A server blade is drawn into its bay, and pried out again, by a hand lever at its lower left corner.

Datum: the pivot axis; x right, y rearward.
- Fixed journal: 7.0 mm at the top, narrowing 1.5° per side, in a gap 5.4 mm high.
- With the blade home, the bay's wall face is at x -9.5 and its front edge at y -6. A slot 3 mm deep begins at y -2.
- Move the blade about 8 mm each way against 120 N, with at most 60 N by hand.
- Swing 75° forward, until the back of the claw meets a slanting stop face, from x 3.3, y 5.5 to x 0, y 10.3. When shut, rest on a stop face at y 5.5, where a ball plunger pushes at x 8.
- A release hook holds the shut lever: it faces rearward at y -0.9, from x 28.5 to 31.7.
- Room: x up to 35, y from -18.5.
- Fingers must get behind the front. They come from above, where the bezel's chin has its face at y -5 and its foot about 2 mm above the gap.
- 20,000 a year, handled and visible.

Force decides the arms. The tip can reach x 34, and the claw works 11.9 mm from the pivot, so 120 N on the claw needs 42 N at the tip. The heel ends its stroke 11.4 mm from the pivot, which is no harder. Claw and heel fork the wall's front edge: one draws in, the other pries out.

I choose zinc, die cast and painted, because the outline has a claw, a heel, a curved bar and an inner arm, all in one plane. It is 5 mm thick, which leaves 0.4 mm in the gap. Its sides and bore have 1.5° of draft, and the bore is 7.25 mm at its wide end, so it follows the tapered journal with 0.25 mm of play.

The front bar is 5.4 mm deep where it leaves the hub. There 42 N at 28 mm gives about 49 MPa, little for zinc. Behind it about 11 mm is open at the lever's own height, but from above the chin leaves the fingers only about 6 mm, so at first just their tips catch the bar. That takes little force, as the lever swings about 30° before the heel meets the wall. By then the middle of the bar is some 14 mm clear of the chin, and the fingers have the whole 11 mm. The inner arm is flat at the back for the stop and plunger, and its end lies 0.2 mm behind the hook.

CAD program (CadQuery, mm):

```python
"""Release lever, in the blade's coordinates: the pivot axis stands at x 9.5, y 18.5."""

import cadquery as cq

CAST_DRAFT = 1.5
PIVOT = (9.5, 18.5)
HUB_R = 5.5
JOURNAL_D = 7
LEVER_Z = (1.2, 6.2)
CLAW_X, CLAW_Y, HEEL = -2.4, (16.6, 19.2), (4.5, 8)  # claw and heel fork the edge of the bay's wall: 8 of travel in, 8 out
ARM_Y = PIVOT[1] + HUB_R
CLAW_BACK = [(7.5, ARM_Y), (CLAW_X + 2, CLAW_Y[1] + 2)]

low, top = LEVER_Z

plan = (
    cq.Sketch()
    .arc(HEEL, (26, 2.7), (43.5, 5))
    .segment((43.5, 5), (43.5, 9.5))
    .arc((43.5, 9.5), (28, 7.4), (15.5, 9.5))
    .arc((15.5, 9.5), (13.6, 13), (16.5, 17))
    .segment((16.5, 17), (33, 19))
    .segment((35, 17.8))
    .segment((40, 17.8))
    .segment((39.4, ARM_Y))
    .segment(CLAW_BACK[0])
    .segment(CLAW_BACK[1])
    .segment((CLAW_X, CLAW_Y[1]))
    .segment((CLAW_X, CLAW_Y[0]))
    .segment((PIVOT[0] - HUB_R - 0.4, CLAW_Y[0]))
    .segment(HEEL)
    .assemble()
    .vertices()
    .fillet(0.8)
    .reset()
)

lever = (
    cq.Workplane("XY", origin=(0, 0, top))
    .placeSketch(plan)
    .extrude(low - top, taper=CAST_DRAFT)
)

journal = (
    cq.Workplane("XY", origin=(*PIVOT, top))
    .circle((JOURNAL_D + 0.25) / 2)
    .extrude(-top, taper=CAST_DRAFT)
)

result = lever.cut(journal)
```
